This half of a 17.5 mm wide circuit breaker pole carries the works while they are assembled, and a cover closes it at mid-pole. In millimetres in front of the rail face / above the bottom edge, it holds a 1.5 mm handle axle at 57.5/42.5, a 2 mm mechanism pivot at 49/40, an upright magnet on 33, a splitter stack centred on 12.9/56, M5 terminal screws at heights 7.7 and 77.3, an adjusting screw at height 27.8, and 2 mm rivets at 49.5/57.5, 41/70.8, 41/16.5, 23.3/15.3, 8.6/36 and -1.5/66.2. Between poles, a 2 mm coupler pin crosses the side wall 7.7 mm from the pivot and swings 29.8° about it; in the middle pole a sprung clip, 7 mm wide with 11 mm wings and 14 mm ears, slides 3 mm down the back to free the rail. It hangs on a 35 mm rail centred at height 42.5, with 1 or 1.5 mm lips, reaches at most 5.5 mm behind the rail face, has a 45 mm nose from 44 mm forward, takes 6.4 mm wires, resists 2 Nm at each screw, insulates for 4 kV and vents arc gas away from the rail; 1.5 million a year.

The half has to locate many small parts, insulate them and survive arc heat, so I mould it in flame-retardant PA6-GF30. The mould opens across the pole. Ribs and bosses therefore rise from the side wall with 0.6° of draft, and the wire mouths and screw holes are split at the seam.

Side walls of 1.3 mm leave 17.5 - 2 x 1.3 = 14.9 mm inside the closed pole. Ribs box in each terminal, so the screw's torque goes into the case.

The pin bores are 0.012 mm under size: the pins press in and stay put while the pole is loaded. Sleeves round the rivets run 5.5 mm past the seam, because a plain butt joint would leave a direct path from live parts to the steel. Laps beside the magnet and the rail do the same.

Rivet seats are sunk 1.2 mm to keep the rivets' ends inside the width. A fixed hook with a 1.6 mm slot takes the thicker rail lip, and louvres in the back turn the gas upward.

The model, in build123d:

```python
"""Base.

x runs toward the rail, whose face is 0, so places in front of it are negative; y runs up from the bottom edge;
z runs across the pole from the seam, with the base's side face at -8.75.
"""

from functools import cache
from math import atan2, copysign, degrees, radians
from build123d import *

PITCH, HEIGHT, WALL, DRAFT = 17.5, 85, 1.3, 0.6
SIDE, MIDDLE = PITCH / 2, HEIGHT / 2
FLOOR = SIDE - WALL
BACK, FOOT, SHOULDER, FRONT = 5.5, 4, -44, -58.5
NOSE_LOW, NOSE_HIGH = MIDDLE - 22.5, MIDDLE + 22.5  # DIN 43880 size 1
RAIL_LOW, RAIL_HIGH, RAIL_SLOT = MIDDLE - 17.7, MIDDLE + 17.7, 1.6  # EN 60715 TH35, with lips of 1 or 1.5
RIVETS = [(-49.5, 57.5), (-41, 70.8), (-41, 16.5), (-23.3, 15.3), (-8.6, 36), (1.5, 66.2)]
SPARE_HOLES = [(-55.2, 57.5), (-7.4, 19.5)]
RIVET_BORE = 2.3
RIVET_SINK = 1.2
PORT, PORT_D, PORT_DEPTH = Vector(-49.5, 46), 10.5, 0.9
GATE_ROOM_D, GATE_ROOM = 2.2, 0.5  # a pocket in the port for the side plug's gate
NOTCHES = [-7 - 7.3 * i for i in range(4)]
PANELS = [(-57.6, -45.6, 52.5, 63.8), (-57.2, -46.5, 21.2, 39), (-35.5, -28.8, 9.4, 21.8)]  # rectangles are (x0, x1, y0, y1)
SIDE_SLOTS = [(-54, -51, 56.5, 58.5), (-8, -5.3, 4.7, 13.2)]
DIMPLES, SLITS = [((-29, 42), 4), ((-50, 34.3), 3.4), ((-3, MIDDLE), 1.2), ((-1.8, 4.5), 1)], [(-42.2, 38.7), (-42.2, 35.6)]  # the slits are blind
SIDE_LINE = [(-42, 65.5), (-39.8, 62.5), (-39.8, 41), (-37.2, 36)]
BARRIER, RAIL_SHIELD = [(-41.3, -40.2, 45.9, 68.5), (-41.3, -35.5, 45.9, 47.1)], (-2.05, -0.9, 42, 63.5)  # round the yoke; between arc runner and rail
LAPS, LAP_H = [(-41.2, -40.3, 46, 63.5), (-41.2, -35.6, 46, 47), (-1.95, -1.05, 42.1, 63.4)], 5.5  # both reach across the seam, for creepage
SLEEVE_R = 2.04
CORNER_R, ROOT_R, RIB_R = 0.6, 0.5, 0.3  # between walls, at the root of a wall, at the root of a rib
CONTACT_STOP = (-28.5, -25, 48.8, 50)
TERMINAL_WALLS = [(-40.2, -0.5, 12.4, 13.6), (-40.2, -37, 1, 13), (-43, -41.5, 1, 14.5), (-11.6, -0.5, 1, 2)]
SCREW_COLLAR = (-35.35, -34.1, 1, 13)  # takes the screwdriver's push
CAGE_STOP = [(-1, 71.4), (-0.5, 71.4), (0.65, 72.8), (0.65, 84), (-1, 84)]
CAGE_ROOM, PLATE_ROOMS = (-25, -1, 2, 12.4), [(-13, -10.2, 69, 71.4), (-24.8, -23.7, 63.4, 65)]
CAGE_TRACK, CAGE_GUIDES = (-25, -0.5, 1, 2), [(-25, -0.5, 7.1, 8.3), (-9, -4.3, 1.5, 14.3)]
SPRING_SEAT = (-47.4, -41, 56, 59.2)
SPRING_GUIDE = (-47.4, -41, 51.4, 52.6)
TUBE_SADDLE, TUBE_CAP = (-41, -28.2, 64.7, 65.9), (-41, -29, 67.5, 68.7)
CHUTE_ROOF = [(-24.8, -22.65, 62.1, 63.4), (-23.7, -22.65, 63, 67.9), (-23, -9, 66.7, 67.9), (-10.2, -9, 67, 72)]
ARC_WALL = [(-30.2, 46.5), (-30.2, 42), (-25, 37), (-25, 29.6), (-16.5, 29.6)]  # shields mechanism and bimetal; the arm swings in its slit
RISER_RIBS = [(-15.5, -14.15, 18.8, 22), (-13.05, -11.8, 18.8, 35), (-17.1, -15.15, 32, 36), (-14, -11, 35.45, 36.8)]  # 0.05 tight on the lower plate
KEY_D, CAP_D, CAP_T, CAP_GRIP = 3.2, 4.6, 0.8, 4.7  # the way to the adjusting screw, and its plug
NUT_BOX, NUT_SLOT = (-12.7, -1, 23.7, 31.9), (-11.6, -7.4, 25, 30.6)
KEY_ROOMS = [(-6.2, -CAP_GRIP, 25, 30.6), (-3.5, -1.7, 25, 30.6)]
BOSS_WEBS = [(-53.5, -51, 55.5, 59.5), (-10.5, -7, 31, 34.5), (2, 4.5, 63.7, 68.7), (-1.3, -0.1, 61, 66), (-40.2, -38.6, 13, 15.5)]
MAGNET_RIBS = [(-41, -29.7, 45.9, 47.1), (-28.6, -24.8, 46.2, 47.4), (-25.1, -23.9, 53, 58)]
CHUTE_RIBS = [(-3.2, -1, 64.1, 65.3), (-19, -14, 64.1, 65.3), (-22, -16, 39.7, 40.9)]
PLATE_PADS, STRIP_PADS = [(-15, -12, 18.8, 22), (-21, -17, 67, 72)], [(-41, -37.5, 50, 62), (-25, -22.7, 50, 61), (-2.9, -1, 48, 60)]
TRIP_X, GUIDE_TOP = -37.5, 5  # the trip link runs down past the rivet's boss; its guides stay under the braids
LINK_GUIDES = [(TRIP_X + x, TRIP_X + x + 1.1, 17, 24.5) for x in (-1.8, 0.7)]
LOUVRES, LOUVRE_GAP, LOUVRE_W = [(BACK - WALL / 2, 70.6 + 2.9 * i) for i in range(4)], 1.1, 10  # they turn the gas upward, away from the rail
DUCT_END = (0, 4.5, 80.4, 81.6)
AXLE, AXLE_D, AXLE_L = Vector(-57.5, MIDDLE), 1.5, 16
DRUM_R, DRUM_W, CHEEK_R, SEAL_R, THROW = 5.3, 10.4, 6.3, 4.7, 80
HANDLE_OFF = 180 + THROW / 2
LEVER_T = 3.4
PIVOT, PIVOT_D, PIVOT_L, HUB_R, PEG_R = Vector(-49, 40), 2, 14, 2.4, 1.2
HUB_END = DRUM_W / 2
SEAT_AT = Vector(5.1, 2.5)
COUPLER_AT = Vector(7.7, 0).rotate(Axis.Z, 88)
COUPLER_D = 2
STOP_AT = Vector(-HUB_R - PEG_R, -8)
PINS = [(PIVOT, PIVOT_D, PIVOT_L, 2.1), (AXLE, AXLE_D, AXLE_L, 1.65)]  # place, diameter, length, radius of the boss
SWING = 23.8
UNLATCH = 6
SCREW_Y, ACCESS_D = 7.7, 7.7
MOUTH_W, MOUTH_FRONT, MOUTH_BACK, FUNNEL_BACK, MOUTH_NOTCH = 9.3, -10.5, -3, 0.3, (-13.8, -10, -1.9, 1.9)
TONGUE_W = 8
PLATE_T = 1.2
PLATE_W = 11
BEND_R = 1
TONGUE = MOUTH_FRONT + 0.2 - PLATE_T / 2  # its face stands proud of the mouth's edge
CAGE_T = 2
CAGE_W = 11.6
APRON_W = 7
SCREW_D = 5
SCREW_L = 24
HEAD_D = 8.4
HEAD_H = 3.5
SCREW_X = TONGUE - PLATE_T / 2 - SCREW_L
COIL_X = -33
COIL_R = 4.6
COIL_WIRE = 2.4
STRIP_W = 13
TUBE_D = 6.6
ADJUSTER_Y = 27.8
CLIP_W = 7
CLIP_FACE = 0.85
CLIP_TRAVEL = 3
WING_LOW = 13.5
WING_TOP = 21
LUG_TOP = 10
CLIP_CHANNEL, CLIP_RECESS = [(CLIP_FACE - 0.2, BACK + 0.5, -0.5, top) for top in (RAIL_LOW + 0.3, 5.7)]
MAIN_SPRING = dict(wire=0.55, outer=4, active_coils=14, free_length=21, fitted_length=15.5)


def heading(v):
    return degrees(atan2(v.Y, v.X))


def drafted(amount, mode=Mode.ADD, angle=DRAFT, root_r=0):
    """Extrudes the pending sketch with the mould's draft; root_r rounds a rib into the floor that it stands on."""
    solids = []
    for solid in extrude(amount=amount, dir=(0, 0, 1), mode=Mode.PRIVATE).solids():
        ends = solid.faces().filter_by(Plane.XY).sort_by(Axis.Z, reverse=amount < 0)
        root = Plane(ends[0].center(), z_dir=(0, 0, copysign(1, amount)))
        solid = solid.draft(solid.faces() - ends, root, angle)
        if root_r:
            floor = Solid.make_cylinder(HEIGHT, 1, root.offset(-1))
            solid += floor
            solid = solid.fillet(root_r, (solid.edges() - floor.edges()).group_by(Axis(root.origin, root.z_dir))[0]) - floor
        solids.append(solid)
    add(solids, mode=mode)


def blocks(*spans, mode=Mode.ADD):
    """Sketches rectangles, each (x0, x1, y0, y1)."""
    for x0, x1, y0, y1 in spans:
        with Locations(((x0 + x1) / 2, (y0 + y1) / 2)):
            Rectangle(x1 - x0, abs(y1 - y0), mode=mode)


def both_ends(*spans):
    """Rectangles at the lower terminal and their twins at the upper one."""
    return [*spans, *[(x0, x1, HEIGHT - y0, HEIGHT - y1) for x0, x1, y0, y1 in spans]]


def corners(sketch):
    """The vertices at which a sketch's outlines point outward, but for those at small steps."""
    found = []
    for face in sketch.faces():
        edges = face.outer_wire().order_edges()
        found += [face.vertices().sort_by_distance(a @ 1)[0] for a, b in zip(edges, [*edges[1:], edges[0]])
                  if min(a.length, b.length) > 0.8 and face.is_inside(a @ 1 + (b % 0 - a % 1) / 20)]
    return found


def level(z):
    return Plane.XY.offset(z)


def band(line, thickness):
    """An even band along a middle line, with round corners."""
    with BuildSketch() as sketch:
        with BuildLine():
            FilletPolyline(*line, radius=BEND_R + thickness / 2)
        trace(line_width=thickness)
    return sketch.sketch


@cache
def case_body():
    """The outside of half a pole."""
    with BuildPart() as part:
        with BuildSketch() as side:
            Polygon((SHOULDER, 0), (BACK, 0), (BACK, 6.5), (FOOT, 8), (FOOT, 23), (1.2, RAIL_LOW), (0, RAIL_LOW), (0, RAIL_HIGH),
                    (1.1, RAIL_HIGH), (RAIL_SLOT, RAIL_HIGH - 0.25), (2, 57.5), (BACK, 57.5), (BACK, HEIGHT), (SHOULDER, HEIGHT),
                    (SHOULDER, NOSE_HIGH), (FRONT, NOSE_HIGH), (FRONT, 27), (FRONT + 0.4, 26.6), (FRONT + 0.4, NOSE_LOW),
                    (SHOULDER, NOSE_LOW), align=None)
            fillet([v for v in side.vertices() if v.X < 0 and round(v.Y) in (0, HEIGHT)], 1.5)
            fillet([v for v in side.vertices() if v.X < SHOULDER - 1 and round(v.Y) in (NOSE_LOW, NOSE_HIGH)], 1.5)
            fillet([v for v in side.vertices() if v.X > FOOT and round(v.Y) in (0, HEIGHT)], 0.8)
        drafted(SIDE)
        chamfer(part.faces().sort_by(Axis.Z)[-1].edges(), 0.25)
        with BuildSketch(Location(AXLE)) as cheek:
            Circle(CHEEK_R)
            blocks((-0.8, 1, -10, 10))
            fillet(cheek.vertices().filter_by(lambda v: -1 < v.X < 0 and abs(v.Y) < 7), 3)
        drafted(SIDE - 0.4)
    return part.part


def case_rooms():
    """The hollow of half a pole, between the partitions and rivet bosses that reach the seam."""
    with BuildPart() as part:
        with BuildSketch(level(FLOOR)) as rooms:
            Polygon((SHOULDER + WALL, WALL), (-WALL, WALL), (-WALL, RAIL_HIGH + WALL),
                    (BACK - WALL, RAIL_HIGH + WALL), (BACK - WALL, HEIGHT - WALL), (SHOULDER + WALL, HEIGHT - WALL),
                    (SHOULDER + WALL, NOSE_HIGH - WALL), (FRONT + WALL, NOSE_HIGH - WALL), (FRONT + WALL, 29),
                    (FRONT + WALL + 0.4, 28), (FRONT + WALL + 0.4, NOSE_LOW + WALL), (SHOULDER + WALL, NOSE_LOW + WALL), align=None)
            with Locations(AXLE):
                Circle(SEAL_R)
            offset(amount=-FLOOR * radians(DRAFT), kind=Kind.INTERSECTION)
            blocks(*both_ends(*TERMINAL_WALLS, SCREW_COLLAR), *BARRIER, RAIL_SHIELD, SPRING_SEAT, SPRING_GUIDE, TUBE_SADDLE, TUBE_CAP,
                   *CHUTE_ROOF, *BOSS_WEBS, NUT_BOX, DUCT_END, mode=Mode.SUBTRACT)
            Polygon(*CAGE_STOP, align=None, mode=Mode.SUBTRACT)
            blocks(*KEY_ROOMS)
            with Locations(*RIVETS, *SPARE_HOLES):
                Circle(SLEEVE_R + 0.9, mode=Mode.SUBTRACT)
            fillet(corners(rooms), CORNER_R)
            blocks(*both_ends(CAGE_ROOM), NUT_SLOT, *PLATE_ROOMS)  # cages, nut and upper plate rest in square corners
        drafted(-FLOOR, angle=-DRAFT)
        fillet(part.edges().group_by(Axis.Z)[-1], ROOT_R)
    return part.part


@cache
def case_half():
    """What base and cover have alike."""
    with BuildPart() as part:
        add(case_body())
        add(case_rooms(), mode=Mode.SUBTRACT)

        # Toggle window: its ends stop the lever
        with BuildSketch(Location(AXLE)):
            Circle(DRUM_R + 0.2)
            with PolarLocations(6, 5, HANDLE_OFF - THROW, THROW, endpoint=True):
                Rectangle(4, LEVER_T + 0.05)
        drafted(HUB_END + 0.15, Mode.SUBTRACT)

        # Lower ribs and pads, by the level that they reach
        for top, spans in [(3.8, [*MAGNET_RIBS, *CHUTE_RIBS, *RISER_RIBS]), (4.9, both_ends(CAGE_TRACK)),
                           (PLATE_W / 2 + 0.1, PLATE_PADS), (COIL_R + COIL_WIRE / 2 + 0.1, [CONTACT_STOP]),
                           ((CAGE_W + CAGE_T) / 2 + 0.2, both_ends(*CAGE_GUIDES)), (STRIP_W / 2 + 0.1, STRIP_PADS)]:
            with BuildSketch(level(FLOOR)):
                blocks(*spans)
            drafted(top - FLOOR, root_r=RIB_R if FLOOR - top > WALL else 0)
        with BuildSketch(level(FLOOR)):
            add(band(ARC_WALL, 1))
        drafted(1.9 - FLOOR, root_r=ROOT_R)
        with BuildSketch(level(FLOOR)):
            with Locations(PORT):
                Circle(PORT_D / 2 + 1)
            with Locations(AXLE):
                Circle(3.5)
        extrude(amount=-0.5)
        with BuildSketch(level(FLOOR)), Locations(PORT):  # backs the gate's pocket
            Circle(GATE_ROOM_D / 2 + 0.8)
        extrude(amount=-0.5 - GATE_ROOM)
        for at, d, length, boss in PINS:  # the pins are pressed into the base
            with BuildSketch(level(FLOOR)), Locations(at):
                Circle(boss)
            drafted(HUB_END + 0.15 - FLOOR)
            with Locations(at):
                Cylinder(d / 2 - 0.006, length + 0.1, mode=Mode.SUBTRACT)

        # Bores
        with BuildSketch(), Locations(*RIVETS, *SPARE_HOLES):
            Circle(RIVET_BORE / 2)
        drafted(SIDE, Mode.SUBTRACT)
        with BuildSketch():
            with Locations(AXLE, AXLE - (SEAL_R, 0)):  # the front one takes a sealing wire
                Circle(0.55)
            SlotArc(CenterArc(PIVOT, COUPLER_AT.length, heading(COUPLER_AT) - UNLATCH, SWING + UNLATCH, mode=Mode.PRIVATE), COUPLER_D + 0.4)
        extrude(amount=SIDE, mode=Mode.SUBTRACT)
        with Locations((SHOULDER, SCREW_Y), (SHOULDER, HEIGHT - SCREW_Y)):
            Cylinder(ACCESS_D / 2, 12, rotation=(0, 90, 0), mode=Mode.SUBTRACT)
        with Locations((SCREW_X - HEAD_H / 2, SCREW_Y), (SCREW_X - HEAD_H / 2, HEIGHT - SCREW_Y)):
            Cylinder(HEAD_D / 2 + 0.15, HEAD_H + 0.3, rotation=(0, 90, 0), mode=Mode.SUBTRACT)
            Cylinder(SCREW_D / 2 + 0.2, 3 * HEAD_H, rotation=(0, 90, 0), mode=Mode.SUBTRACT)
        with Locations((-6.4, ADJUSTER_Y)):
            Cylinder(KEY_D / 2, 13, rotation=(0, 90, 0), mode=Mode.SUBTRACT)
        with Locations((0, ADJUSTER_Y)):
            Cylinder(CAP_D / 2 + 0.05, 2 * CAP_T, rotation=(0, 90, 0), mode=Mode.SUBTRACT)
        with Locations((COIL_X, 65.3)):
            Cylinder(TUBE_D / 2 + 0.05, 2, rotation=(90, 0, 0), mode=Mode.SUBTRACT)
        with Locations(PIVOT + SEAT_AT + (0, MAIN_SPRING["fitted_length"] - 4)):
            Cylinder(MAIN_SPRING["outer"] / 2 + 0.4, 8, rotation=(90, 0, 0), mode=Mode.SUBTRACT)
        with Locations((TONGUE, 13), (TONGUE, HEIGHT - 13)):
            Box(PLATE_T + 0.2, 1.6, TONGUE_W + 0.3, mode=Mode.SUBTRACT)

        # Wire mouths, notched in front, with a round funnel at the back
        with BuildSketch(Plane.XZ, Plane.XZ.offset(-HEIGHT)) as mouth:
            blocks((MOUTH_FRONT, MOUTH_BACK, -MOUTH_W / 2, MOUTH_W / 2), MOUTH_NOTCH)
            fillet(mouth.vertices().group_by(Axis.X)[-1], 4.4)
        extrude(amount=2.1, both=True, mode=Mode.SUBTRACT)
        for y, inward in ((0, 1), (HEIGHT, -1)):
            with BuildSketch(Plane.XZ.offset(-y)) as funnel:
                blocks((-6, FUNNEL_BACK, -MOUTH_W / 2, MOUTH_W / 2))
                fillet(funnel.vertices().group_by(Axis.X)[-1], 4.4)
            extrude(amount=4, dir=(MOUTH_BACK - FUNNEL_BACK, inward * WALL), mode=Mode.SUBTRACT)

        # Slots for the shutters, gas vents, and the clip's channel, grooves, screwdriver recess and spring lug
        with BuildSketch():
            blocks(*both_ends((-2, 1, 2, 3.4), (-2, -0.1, 2, 4.8)))
        drafted(APRON_W / 2 + 0.2, Mode.SUBTRACT)
        with BuildSketch(), Locations(*LOUVRES):
            Rectangle(3.2, LOUVRE_GAP, rotation=45)
        drafted(LOUVRE_W / 2, Mode.SUBTRACT)
        with BuildSketch():
            blocks(CLIP_CHANNEL)
        drafted(CLIP_W / 2 + 0.2, Mode.SUBTRACT)
        with BuildSketch():
            blocks((CLIP_FACE - 0.2, 2.7, WING_LOW - CLIP_TRAVEL - 0.05, WING_TOP + 0.05))
        drafted(FLOOR - 0.5, Mode.SUBTRACT)
        with BuildSketch():
            blocks(CLIP_RECESS)
        drafted(FLOOR, Mode.SUBTRACT)
        with BuildSketch(level(CLIP_W / 2 + 0.4)):
            blocks((0, 2.4, LUG_TOP - 1.6, LUG_TOP))
        drafted(-CLIP_W / 2 - 0.4)

        # Side face: counterbores, port, panels, line, slot, dimples and edge notches
        with BuildSketch(level(SIDE)):
            with Locations(*RIVETS, *SPARE_HOLES):
                Circle(2.35)
        extrude(amount=-RIVET_SINK, mode=Mode.SUBTRACT)
        with BuildSketch(level(SIDE)):
            with Locations(PORT):
                Circle(PORT_D / 2)
            blocks(*SIDE_SLOTS)
        extrude(amount=-PORT_DEPTH, mode=Mode.SUBTRACT)
        with BuildSketch(level(SIDE)), Locations(PORT):
            Circle(GATE_ROOM_D / 2)
        extrude(amount=-PORT_DEPTH - GATE_ROOM, mode=Mode.SUBTRACT)
        with BuildSketch(level(SIDE)) as panels:
            blocks(*PANELS)
            fillet(panels.vertices(), 1)
            add(band(SIDE_LINE, 0.6))
        extrude(amount=-0.2, mode=Mode.SUBTRACT)
        with BuildSketch(level(SIDE)):
            for at, d in DIMPLES:
                with Locations(at):
                    Circle(d / 2)
            with Locations(*SLITS):
                SlotOverall(3.6, 0.9, rotation=-8)
        extrude(amount=-0.4, mode=Mode.SUBTRACT)
        with BuildSketch(Plane.XZ, Plane.XZ.offset(-HEIGHT)), Locations(*[(x, SIDE + 1) for x in NOTCHES]):
            Circle(1.7)
        extrude(amount=0.9, both=True, mode=Mode.SUBTRACT)
    return part.part


with BuildPart() as part:
    add(case_half().mirror(Plane.XY))
    with BuildSketch():  # rivet sleeves and laps cross the seam
        with Locations(*RIVETS):
            Circle(SLEEVE_R)
            Circle(RIVET_BORE / 2, mode=Mode.SUBTRACT)
        blocks(*LAPS)
    drafted(LAP_H)
    with BuildSketch(level(-FLOOR)), Locations(PIVOT + STOP_AT):  # stops the carrier, holds the toggle spring
        Circle(PEG_R + 0.03)
        blocks((-5, 0, -1, 1))
    drafted(FLOOR - 1.5, root_r=RIB_R)
    with BuildSketch(level(-FLOOR)):  # trip link's guide
        blocks(*LINK_GUIDES)
    drafted(FLOOR - GUIDE_TOP, root_r=RIB_R)

result = part.part
```
